Each coarse knob of a microscope lifts the nosepiece through a large gear wheel, which must slip before the teeth suffer at an end stop. There are two per microscope, mirrored about the middle: 4,000 a year.

Distances x in mm, outwards from the middle:
- Shaft: 8 mm, from a shoulder of 8.6 mm at x = 13.5 outwards.
- Slip element: a bought tolerance ring, 8 x 9.5 x 8 long, from x = 13.5 to 21.5, slipping at 1.1 N m. It must not wander, and the wheel must run true on the shaft.
- Driving pinion: 20 teeth, module 0.5, 30 mm away, x = 17 to 22.4. The ratio is 5 to 1.
- On the pinion's axis there is also a wheel of 51 mm diameter up to x = 12, with a hub of 18 mm up to x = 17.
- The focus slide reaches out to x = 15 and begins 10 mm behind the wheel's axis.
- Gearbox cheek: inner face at x = 23.

At 5 to 1 the wheel has 100 teeth and is 51 mm across, so it overlaps both the focus slide and the neighbouring hub. Its teeth therefore stand outside them, from x = 17.5 to 21.5. That is 0.5 mm past the hub and 2.5 mm past the slide.

The tolerance ring is 8 mm long and the teeth are only 4 mm wide. I extend the hub inwards to x = 13.5. At 16 mm diameter it passes the front of the slide with 2 mm to spare, and it leaves 3.25 mm of wall round the ring.

The ring's seat is bored to 9.5 mm. At its outer end a lip of 1 mm closes in to 8.03 mm. The lip runs on the shaft and keeps the wheel true, and it traps the ring against the shaft's shoulder. The hub ends 0.5 mm from the cheek.

Slipping limits the tooth force to 1,100 / 25 = 44 N, or 44 / (4 x 0.5 x 0.45) = 49 MPa. Brass C360 stands that, turns and hobs cleanly, and runs well on the steel pinion.

The part in FreeCAD (millimetres):

```python
"""Lift wheel. Z runs outwards along its axis; z = 0 is the inner face of the teeth, at x = 17.5."""

import math
import FreeCAD as App
import Part
from FreeCAD import Vector

MODULE = 0.5
WHEEL = 100
BACKLASH = 0.02
WHEEL_T = 4
TOOTH = math.pi * MODULE
LIFT_WHEEL_X = 17.5
SLIP_X, SLIP_D, SLIP_L = 13.5, 9.5, 8  # the tolerance ring's inner end (x), outside diameter and length


def teeth(count, z0, z1):
    """Involute teeth of 20 degrees, the first on +X."""
    pitch_r = MODULE * count / 2
    base, root, tip = pitch_r * math.cos(math.radians(20)), pitch_r - 1.25 * MODULE, pitch_r + MODULE

    def involute(r):
        a = math.acos(min(base / r, 1))
        return math.tan(a) - a

    def point(r, k, side):
        half = (TOOTH / 2 - BACKLASH) / 2 / pitch_r + involute(pitch_r) - involute(r)
        if r == root:
            half += 0.1 / r
        a = 2 * math.pi * k / count + side * half
        return Vector(r * math.cos(a), r * math.sin(a), z0)

    edges = []
    for k in range(count):
        edges += [
            Part.Arc(*[point(r, k, -1) for r in (root, pitch_r, tip)]).toShape(),
            Part.LineSegment(point(tip, k, -1), point(tip, k, 1)).toShape(),
            Part.Arc(*[point(r, k, 1) for r in (tip, pitch_r, root)]).toShape(),
            Part.LineSegment(point(root, k, 1), point(root, (k + 1) % count, -1)).toShape(),
        ]
    return Part.Face(Part.Wire(edges)).extrude(Vector(0, 0, z1 - z0))


hub = SLIP_X - LIFT_WHEEL_X
wheel = teeth(WHEEL, 0, WHEEL_T)
wheel = wheel.fuse(Part.makeCylinder(16 / 2, WHEEL_T + 1 - hub, Vector(0, 0, hub)))
for d, depth in ((SLIP_D, SLIP_L), (8.03, SLIP_L + 1)):
    wheel = wheel.cut(Part.makeCylinder(d / 2, depth, Vector(0, 0, hub)))

result = wheel
Part.show(result)
```
